Design the holder for the two bearings of a robot's shoulder shaft. It mounts on an upright aluminium ear, 4 mm thick. Distances count inward from the ear's outer face, along the shaft.
- The ear has a 36.03 mm bore and four 4.5 mm holes on a 24 mm radius, at 0, 112, 180 and 248 degrees. Screws come from outside.
- Bearings: 20 × 32 × 7 mm, at 1 to 8 mm and at 49 to 56 mm.
- The shaft arrives from outside with the first bearing already pressed on, and slides through the second. No fitting force may pass through the balls.
- A shim and a circlip on the shaft follow directly at 56 mm.
- A motor alongside leaves 31 mm of radius.
- A tug at the arm loads the shaft with 25 N m of bending.
- 200 a year.

Both bearings must share one axis, so the housing is a single turned piece of 6061. The tug's 25 N m over the 48 mm between the bearings' middles puts 520 N on each seat.

The fits follow the assembly. The outer seat is 32.02 mm, so the bearing on the shaft slides in by hand. The inner seat is 31.99 mm, and that bearing is pressed in by its outer ring on the bench. Between them the bore narrows to 28 mm, which gives each outer ring a 2 mm shoulder.

A 36 mm pilot centres the housing in the ear. The 58 mm flange lies behind the ear and stays inside the 31 mm of radius. It is 8 mm thick and tapped M4 at the four places, so no nuts are needed behind it. The body is 40 mm across and ends at 56 mm, flush with the bearing, which leaves the shim free.

The model, in build123d:

```python
"""Bearing housing. z = 0 is the ear's outer face and z points outward, so distances inward are negative."""

import math
from build123d import *

DOWN = (Align.CENTER, Align.CENTER, Align.MAX)
LEAD_IN = 0.5


def on_circle(r, *angles):
    return [(r * math.cos(math.radians(a)), r * math.sin(math.radians(a))) for a in angles]


BEAM_T = 4
BEARING_OD = 32
BEARING_W = 7
HOUSING_D, HOUSING_FLANGE, HOUSING_FLANGE_T, HOUSING_PILOT, HOUSING_FACE, HOUSING_END, HOUSING_BORE = 40, 58, 8, 36, -1, -56, 28
HOUSING_PCR = 24
HOUSING_SCREWS = (0,)
STOP_SCREWS = (112, 180, -112)


def bore(d, depth, *places):
    """Holes in the open part, down from each place."""
    with Locations(*places):
        Cylinder(d / 2, depth, align=DOWN, mode=Mode.SUBTRACT)


def turned(*profile):
    """The open part's body: a profile of (radius, z) revolved about Z."""
    with BuildSketch(Plane.XZ) as half:
        Polygon(*profile, align=None)
    revolve(half.sketch, axis=Axis.Z)


INNER_SEAT, OUTER_SEAT = BEARING_OD - 0.01, BEARING_OD + 0.02  # M7 and G7

flange, c = -BEAM_T - HOUSING_FLANGE_T, LEAD_IN
with BuildPart() as housing:
    turned(
        (INNER_SEAT / 2 + c, HOUSING_END), (HOUSING_D / 2 - c, HOUSING_END), (HOUSING_D / 2, HOUSING_END + c), (HOUSING_D / 2, flange), (HOUSING_FLANGE / 2, flange),
        (HOUSING_FLANGE / 2, -BEAM_T), (HOUSING_PILOT / 2, -BEAM_T), (HOUSING_PILOT / 2, HOUSING_FACE - c), (HOUSING_PILOT / 2 - c, HOUSING_FACE),
        (OUTER_SEAT / 2 + c, HOUSING_FACE), (OUTER_SEAT / 2, HOUSING_FACE - c), (OUTER_SEAT / 2, HOUSING_FACE - BEARING_W), (HOUSING_BORE / 2, HOUSING_FACE - BEARING_W),
        (HOUSING_BORE / 2, HOUSING_END + BEARING_W), (INNER_SEAT / 2, HOUSING_END + BEARING_W), (INNER_SEAT / 2, HOUSING_END + c),
    )
    bore(4, HOUSING_FLANGE_T, *[(x, y, -BEAM_T) for x, y in on_circle(HOUSING_PCR, *HOUSING_SCREWS, *STOP_SCREWS)])

result = housing.part
```
